A robot's centre gear drives three cranks through one gear on each. Please design that gear; 1,200 a year are needed.

The centre gear has 83 teeth, module 2, 20° pressure angle, and its axis is 135 mm away. The crank's spline has 26 teeth, module 1, 20°, 28 mm over the tips, each tooth 0.02 mm thinner than nominal.

With the gear's lower face as zero, a 38 mm sleeve supports it from below and a 40 mm washer lies on top at 13.5 mm. A fixed flange passes 1.5 mm below.

The torque is 28 N m rated and 140 N m for a moment, in both directions, at 870 r/min in grease. Play in this mesh reaches the output divided by 58. Our fitters must be able to put the gear on in any spline position.

The centre distance fixes the tooth count: 135 = 83 + 52 at module 2. With 26 spline teeth, one step of the spline is exactly two gear teeth. Provided the teeth are hobbed in line with the spline, any position meshes.

At 140 N m the tooth force is 140 / 0.052 = 2.7 kN. Over a 13.5 mm face this bends the root with about 2,700 / (13.5 × 2 × 0.41) = 244 MPa, which case-hardened 16MnCr5 bears.

The teeth are not ground after hardening. They are cut 0.1 mm thin to allow for distortion, and at the output this is only 0.1 / 52 / 58 rad, or 0.11 arcmin. That saves grinding 1,200 gears. A plug keeps the broached spline to size in the quench.

The web has four 6 mm holes on a 76 mm circle.

The part in CadQuery (millimetres):

```python
"""Planet gear."""

import math
import cadquery as cq

BREAK = 0.5  # lead-in chamfer of small bores and pieces
MODULE = 2
PRESSURE_ANGLE = 20
PLANET_TEETH = 52
PLANET_BACKLASH = 0.1
SPLINE_MODULE = 1
SPLINE_TEETH = PLANET_TEETH // 2  # a step of the spline is two teeth of the gear, so a planet is in time however it goes on
SPLINE_PILOT, SPLINE_MAJOR = 24.8, 28.3  # in the planet
PLANET_W = 13.5
PLANET_D = MODULE * (PLANET_TEETH + 2)
PLANET_HOLES, PLANET_HOLE_D, PLANET_HOLE_PCD, PLANET_HOLE_ANGLE = 4, 6, 76, -22.5


def polar(radius, angle):
    return radius * math.cos(math.radians(angle)), radius * math.sin(math.radians(angle))


def flank(module, teeth, thinner, r0, r1, steps=4):
    """Points (radius, degrees from the tooth's middle) up an involute flank."""
    alpha = math.radians(PRESSURE_ANGLE)
    base = module * teeth / 2 * math.cos(alpha)
    half = (math.pi / 2 - thinner / module) / teeth + math.tan(alpha) - alpha
    radii = [max(r0, base) + (r1 - max(r0, base)) * (k / steps) ** 1.5 for k in range(steps + 1)]
    rolls = [math.acos(min(base / r, 1)) for r in radii]
    return [(r, math.degrees(half - math.tan(a) + a)) for r, a in zip(radii, rolls)]


def toothed(module, teeth, thinner, root_d, tip_d):
    """The outline of an involute gear or spline, with a tooth on +x."""
    side = flank(module, teeth, thinner, root_d / 2, tip_d / 2)
    pitch, foot = 360 / teeth, side[0][1]
    outline = cq.Workplane("XY").moveTo(*polar(root_d / 2, -foot))
    for middle in (pitch * k for k in range(teeth)):
        rising = [polar(r, middle - a) for r, a in side]
        falling = [polar(r, middle + a) for r, a in reversed(side)]
        outline = (
            outline.spline(rising[1:], includeCurrent=True)
            .threePointArc(polar(tip_d / 2, middle), falling[0])
            .spline(falling[1:], includeCurrent=True)
            .threePointArc(polar(root_d / 2, middle + pitch / 2), polar(root_d / 2, middle + pitch - foot))
        )
    return outline.close()


# Teeth and spline are cut before hardening and not ground; the teeth's play allows for it, and a plug keeps the spline's size in the quench
teeth = toothed(MODULE, PLANET_TEETH, PLANET_BACKLASH, PLANET_D - 4.5 * MODULE, PLANET_D + 0.2).extrude(PLANET_W)
spline = toothed(SPLINE_MODULE, SPLINE_TEETH, 0, SPLINE_PILOT - 0.2, SPLINE_MAJOR).extrude(PLANET_W)

gear = (
    cq.Workplane("XY")
    .circle(PLANET_D / 2)
    .circle(SPLINE_PILOT / 2)
    .extrude(PLANET_W)
    .edges("%CIRCLE")
    .chamfer(BREAK)
    .intersect(teeth)
    .cut(spline)
)

result = (
    gear.faces(">Z")
    .workplane(origin=(0, 0, PLANET_W))
    .polarArray(PLANET_HOLE_PCD / 2, PLANET_HOLE_ANGLE, 360, PLANET_HOLES)
    .cskHole(PLANET_HOLE_D, PLANET_HOLE_D + 2 * BREAK, 90)
)
```
